- This is the floor of an outdoor resistor enclosure, and its air inlet. The resistor above gives off 2400 W without a break and has no fan.
- Datum: centre of the floor's underside; x toward the cable end, y toward the rear.
- Resistor bank overhead: x = -515 to 105, y = -297 to 297.
- End walls: inner faces at x = ±607.5. M8 carriage bolts come through at y = -228, 0 and 228, 39 mm up; their 8 mm square necks stand 1 mm proud.
- Side rails: ledges carry the floor from y = ±354.5 outward; flat ledge ends at ±400.5.
- Two M25 cable glands at x = 507, y = -30 and -190. An M6 earth stud at x = -575, y = 260.
- A 12.5 mm probe must not enter, and rain that creeps in must run out.
- The floor carries only itself, the glands and the stud. 150 a year, with little tooling money.

All the cooling air comes in here, so the floor is mostly a field of slots: 400 of them, 50 x 10 mm. The 10 mm width stops the probe. Together they open 400 x 478 mm² = 0.19 m², and they also drain the enclosure.

The field spans x = -550 to 430 and y = ±317. It covers the whole area under the bank and stops short of the rail ledges, which would block it.

I punch the slots on a turret with one slot tool, a hit for each. A laser would have to trace 400 x 111.4 mm = 45 m of edge. Webs of 12 and 16 mm between the slots are wide against the 2 mm galvanised sheet.

Both ends fold up 58 mm and bolt to the end walls. Their 13 mm holes clear the bolts' square necks, 11.3 mm across corners. The long edges stay flat and rest on the rails; at 799 mm the floor fits between the rails' bends with 1 mm to spare on each side.

CAD program (CadQuery, mm):

```python
"""Floor screen."""

import cadquery as cq

WIDTH = 1219
DEPTH = 813
SHEET = 2  # every bend has an inside radius of one thickness
KNEE = 2 * SHEET
RAIL_Z = 197
RAIL_H = 102
FLOOR_Z = RAIL_Z - RAIL_H / 2 + SHEET
FLOOR_BOLT_Z, FLOOR_BOLT_Y = 187, (-228, 0, 228)
FLOOR_FLANGE = 58
SLOT_L, SLOT_W = 50, 10  # too narrow for a finger
SCREEN_X, SCREEN_PITCH, SCREEN_COUNT = -60, (62, 26), (16, 25)
FLOOR_EARTH = (-575, 260)
NECK_CLEAR = 13
STUD_HOLE = 6
BAR_X, BAR_Y = 383, (-30, -190)  # terminal bars above the floor: neutral, ground
BAR_REACH = 112
GLAND_X, GLAND_HOLE = BAR_X + BAR_REACH + 12, 25.3  # M25 gland hole; a cable rises straight to its lug on the terminal bar

reach, depth = WIDTH / 2 - SHEET, DEPTH - 2 * (SHEET + KNEE + 1)

# floor sheet with a flange bent up at each side
floor = (
    cq.Workplane("XZ")
    .moveTo(-reach, FLOOR_FLANGE)
    .lineTo(-reach, KNEE)
    .tangentArcPoint((-reach + KNEE, 0), relative=False)
    .lineTo(reach - KNEE, 0)
    .tangentArcPoint((reach, KNEE), relative=False)
    .lineTo(reach, FLOOR_FLANGE)
    .lineTo(reach - SHEET, FLOOR_FLANGE)
    .lineTo(reach - SHEET, KNEE)
    .tangentArcPoint((reach - KNEE, SHEET), relative=False)
    .lineTo(-reach + KNEE, SHEET)
    .tangentArcPoint((-reach + SHEET, KNEE), relative=False)
    .lineTo(-reach + SHEET, FLOOR_FLANGE)
    .close()
    .extrude(depth / 2, both=True)
)

screen = (
    cq.Workplane("XY", origin=(SCREEN_X, 0, 0))
    .rarray(*SCREEN_PITCH, *SCREEN_COUNT)
    .slot2D(SLOT_L, SLOT_W)
    .extrude(SHEET)
)
glands = (
    cq.Workplane("XY")
    .pushPoints([(GLAND_X, y) for y in BAR_Y])
    .circle(GLAND_HOLE / 2)
    .extrude(SHEET)
)
earth = cq.Workplane("XY").pushPoints([FLOOR_EARTH]).circle(STUD_HOLE / 2).extrude(SHEET)
bolts = (
    cq.Workplane("YZ")
    .pushPoints([(y, FLOOR_BOLT_Z - FLOOR_Z) for y in FLOOR_BOLT_Y])
    .circle(NECK_CLEAR / 2)
    .extrude(reach, both=True)
)

result = floor.cut(screen).cut(glands).cut(earth).cut(bolts)
```
